A black toy drone needs a contrasting band round its nose, so that the pilot sees which end is the front. It sees only handling and grazing knocks.

Datum: floor under the body's middle, x right, y forward, z up, in mm. The band lies on a ledge from z 30.2 to 31.4. The ledge is at most 46.8 wide, near y 29, and ends at y 62.5. Three 2.0 holes go through it, at (0, 53.5) and (±19.3, 28). Behind y 19.9 the ledge steps in, to half-width 18.2 at y 16.6, to clear the round cap of each folded arm. The cap is 15 across up to z 30.9 and 12.5 across at z 31.4, with its centre at (±26.3, 13.5).

A panel stands inside, of half-width 16.2 at y 32.8 and 13.9 at y 50. A notch in its front widens from ±4.3 at y 47.6 to ±8.9 at y 55.4. Outside the band, from y 39 to y 57, black shoulders rise to z 33.4; their inner faces are at x ±21.0 at y 47. Behind y 25.7 the band meets the black cover's edge, which runs from x 13.0 there to x 15.6 at y 8. The band mustn't rise above the cover's back, at z = 38.5 - x²/180 - y²/1200. We build 100,000 a year.

The colour is the whole job, so I mould the band in white ABS: the colour goes right through, and a scrape doesn't show black as it would on paint. It is a U that fills the ledge round the panel and runs out almost to a point on each side, at about y 9. Where the ledge steps in, the band overhangs it by up to 1.3 mm, and still clears the folded arm's cap, by over 1 mm beside its top and by 0.5 mm above its wider step.

The top follows the cover's curve but lies 0.6 mm lower, so that small errors in height never leave a proud edge. The outer top edge is rounded by 0.8 mm. The underside is hollow, with 1.1 mm walls, and the sides have 2° of draft, so the mould pulls straight.

Three 1.8 mm pegs drop into the ledge's holes and stop 0.1 mm short of its underside. Cement on them holds the band. Screws would need bosses, and nothing here has to come apart.

The part in CadQuery (millimetres):

```python
"""Nose trim."""

import math
import cadquery as cq

WALL = 1.1
SKIN_DRAFT = 2
BELLY = 5.8
RIM = 30.2
LEDGE = 31.4
CROWN = 38.5
CROWN_ACROSS, CROWN_ALONG = 90, 600  # radii of the back
PEG_D = 1.8
NOSE = [(0, 63.2, 88), (19, 60.6, 7), (23.8, 26.5, 18)]
PANEL = [(4.3, 47.6, 1.5), (8.9, 55.4, 1.8), (13.6, 53.2, 4), (16.4, 32.8, 3), (13.1, 25.7, 0)]
TRIM_TIP = (15.75, 8, 0.3)
TRIM_SINK = 0.6
TRIM_EDGE = 0.8
TRIM_PEGS = [(0, 53.5), (19.3, 28), (-19.3, 28)]


def tan(degrees):
    return math.tan(math.radians(degrees))


def flipped(corners, x=1, y=1):
    return [(x * c[0], y * c[1], *c[2:]) for c in corners]


def both(half):
    """The whole outline from its right half."""
    return half + flipped([c for c in half[::-1] if c[0]], -1)


def turns(corners):
    """Each corner with its radius and the directions of the sides that come and go."""
    points = [cq.Vector(c[0], c[1]) for c in corners]
    return [(b, c[2], (b - a).normalized(), (d - b).normalized()) for a, b, d, c in zip(points[-1:] + points, points, points[1:] + points[:1], corners)]


def inset(corners, by):
    """The outline moved inward."""
    hand = math.copysign(1, sum(a[0] * b[1] - a[1] * b[0] for a, b in zip(corners, corners[1:] + corners[:1])))
    moved = []
    for point, r, come, go in turns(corners):
        point = point + cq.Vector(0, 0, hand).cross(come + go) * (by / (1 + come.dot(go)))
        moved.append((point.x, point.y, r and max(r - by * math.copysign(1, hand * come.cross(go).z), 0.15)))
    return moved


def outline(corners, z):
    """A wire of straight sides and rounded corners."""
    runs = []
    for point, r, come, go in turns(corners):
        half = math.acos(come.dot(go)) / 2
        reach = r * math.tan(half)
        runs.append((point - come * reach, point + (go - come).normalized() * (r * (1 / math.cos(half) - 1)), point + go * reach))
    wire = cq.Workplane("XY", origin=(0, 0, z)).moveTo(runs[0][0].x, runs[0][0].y)
    for (start, middle, end), after in zip(runs, runs[1:] + runs[:1]):
        if start != end:
            wire = wire.threePointArc((middle.x, middle.y), (end.x, end.y))
        wire = wire.lineTo(after[0].x, after[0].y)
    return wire.close().val()


def prism(corners, z0, z1, draft):
    """A drafted pad or pocket: the outline lies at z0 and narrows toward z1."""
    narrowed = inset(corners, abs(z1 - z0) * tan(draft))
    return cq.Workplane(obj=cq.Solid.makeLoft([outline(corners, z0), outline(narrowed, z1)], True))


def boss(x, y, d, z0, z1):
    """A round boss, d across."""
    return cq.Workplane("XY", origin=(x, y, min(z0, z1))).circle(d / 2).extrude(abs(z1 - z0))


def crown_z(x, y):
    return CROWN - x * x / (2 * CROWN_ACROSS) - y * y / (2 * CROWN_ALONG)


def under_crown(depth):
    """All that lies more than depth under the doubly curved back."""
    x, y = 34, 72
    across = x * x / (2 * CROWN_ACROSS)
    along = y * y / (2 * CROWN_ALONG)
    top = CROWN - depth
    end = top - along
    low = end - across - (RIM - BELLY)
    path = cq.Workplane("YZ").bezier([(-y, end), (0, top + along), (y, end)])
    return (
        cq.Workplane("XZ", origin=(0, -y, 0))
        .bezier([(-x, end - across), (0, end + across), (x, end - across)])
        .lineTo(x, low)
        .lineTo(-x, low)
        .close()
        .sweep(path, normal=(0, 1, 0))
    )


def trim_outline():
    return both(NOSE + [TRIM_TIP] + PANEL[::-1])


room = prism(inset(trim_outline(), WALL), LEDGE, CROWN, SKIN_DRAFT).intersect(under_crown(TRIM_SINK + WALL))

# the edge against the panel and the black cover
inner = prism(
    both([(30, 70, 0), (30, TRIM_TIP[1] + 1, 0), (TRIM_TIP[0] - 0.15, TRIM_TIP[1] + 1, 0)] + PANEL[::-1]),
    LEDGE,
    CROWN,
    SKIN_DRAFT,
)

part = (
    prism(both(NOSE + [(TRIM_TIP[0] - 2.3, TRIM_TIP[1] - 5.3, 2)]), LEDGE, CROWN, SKIN_DRAFT)
    .intersect(under_crown(TRIM_SINK))
    .faces(">Z")
    .edges()
    .fillet(TRIM_EDGE)
    .intersect(inner)
    .cut(room)
)
for peg in TRIM_PEGS:
    part = part.union(boss(*peg, PEG_D, crown_z(*peg) - TRIM_SINK - 0.6, RIM + 0.1))

result = part
```
